A 13 kg motor bracket swings about a vertical pin, 20 mm in diameter, beside a steel wall. We need the piece that holds the pin to the wall, used once above and once below the bracket's hub: 800 a year.

The pin's axis stands 55 from the wall. The hub, with its bush flanges, fills heights 134 to 244 above the floor, and needs about 1 mm of play upward. It reaches 18 from the axis toward the wall.

Gear thrust of up to 3,200 N acts at height 65, square to the wall, either way. That loads the lower piece with about 4,840 N and the upper with 1,640 N. The lower one also bears the weight and about 900 N sideways.

The bushes are in the hub, so the pin itself must not turn. An earth lead with an M6 ring terminal has to be bolted on near the wall. Expect spatter.

The main load runs straight between pin and wall, so a flat lug welded on by its end carries it almost in pure tension or compression. I cut it by laser from 12 mm S235.

The lug is 44 wide, which leaves 12 each side of the 20 mm hole. The pin presses on it with 4,840 / (20 × 12) = 20 MPa. The weakest section is beside the hole, where an M6 cross thread leaves 72 mm² for half the load: 2,420 / 72 = 34 MPa.

That M6 thread enters from one edge and meets the hole, so a set screw can stop the pin turning and leave all the wear to the bushes. A second M6 thread, 36 from the pin toward the wall, takes the earth bolt clear of the hub. Sideways load bends it at the wall by 900 × 55 / (12 × 44² / 6) = 13 MPa. Both pin holes are bored in line after welding, since the weld would pull finished holes out of line.

The model, in build123d:

```python
"""Pivot lug.

The pin's axis is the Z axis and the wall is at y = -55. The lug's underside is z = 0, which lies 122 above the floor for the lower lug and 245 for the upper.
"""

from build123d import *

UP = (0, 0, 1)
RIGHT = (1, 0, 0)
BACK = (0, 1, 0)
CUT = Mode.SUBTRACT
WINDOW = 185
PIVOT_Y = -130
PIVOT_Z = (136, 242)
PIVOT_D = 20
LUG_T = 12
LUG_HALF = 22
LUG_Z = (122, 245)
PIVOT_EARTHS = [(0, -36, LUG_Z[1] + LUG_T), (0, 45, PIVOT_Z[1])]


def at(point, way=UP):
    """A place whose Z axis points the given way; its X axis stays the model's X where it can."""
    return Location(Plane(point, x_dir=BACK if way[0] else RIGHT, z_dir=way))


def level(places, z):
    return [(p[0], p[1], z) for p in places]


def outline(corners, plane=Plane.XY):
    """A sketch through corners (u, v), or (u, v, radius) where they are rounded."""
    with BuildSketch(plane) as sketch:
        Polygon(*[c[:2] for c in corners], align=None)
        for u, v, radius in (c for c in corners if len(c) == 3):
            fillet(sketch.vertices().sort_by_distance((u, v, 0))[0], radius)
    return sketch.sketch


def prism(axis, span, corners, mode=Mode.ADD):
    """Extrudes an outline over a span of X (corners y, z), Y (x, z) or Z (x, y)."""
    plane, way = {"X": (Plane.YZ.offset(span[0]), RIGHT), "Y": (Plane.XZ.offset(-span[0]), BACK), "Z": (Plane.XY.offset(span[0]), UP)}[axis]
    extrude(outline(corners, plane), span[1] - span[0], dir=way, mode=mode)


def mirrored(half):
    """Completes an outline that is symmetric about u = 0."""
    return half + [(-c[0], *c[1:]) for c in reversed(half)]


def rods(d, starts, way, length, mode=Mode.ADD):
    with Locations(*[at(start, way) for start in starts]):
        Cylinder(d / 2, length, align=(Align.CENTER, Align.CENTER, Align.MIN), mode=mode)


def drill(d, starts, way, depth):
    rods(d, starts, way, depth, CUT)


def disc(d, zs, mode=Mode.ADD):
    rods(d, [(0, 0, zs[0])], UP, zs[1] - zs[0], mode)


root = -WINDOW - PIVOT_Y
with BuildPart() as lug:
    prism("Z", (0, LUG_T), mirrored([(LUG_HALF, root), (LUG_HALF, LUG_HALF, 20)]))
    disc(PIVOT_D, (0, LUG_T), CUT)
    drill(6, level(PIVOT_EARTHS[:1], 0), UP, LUG_T)
    drill(6, [(-LUG_HALF, 0, LUG_T / 2)], RIGHT, LUG_HALF)

result = lug.part
```
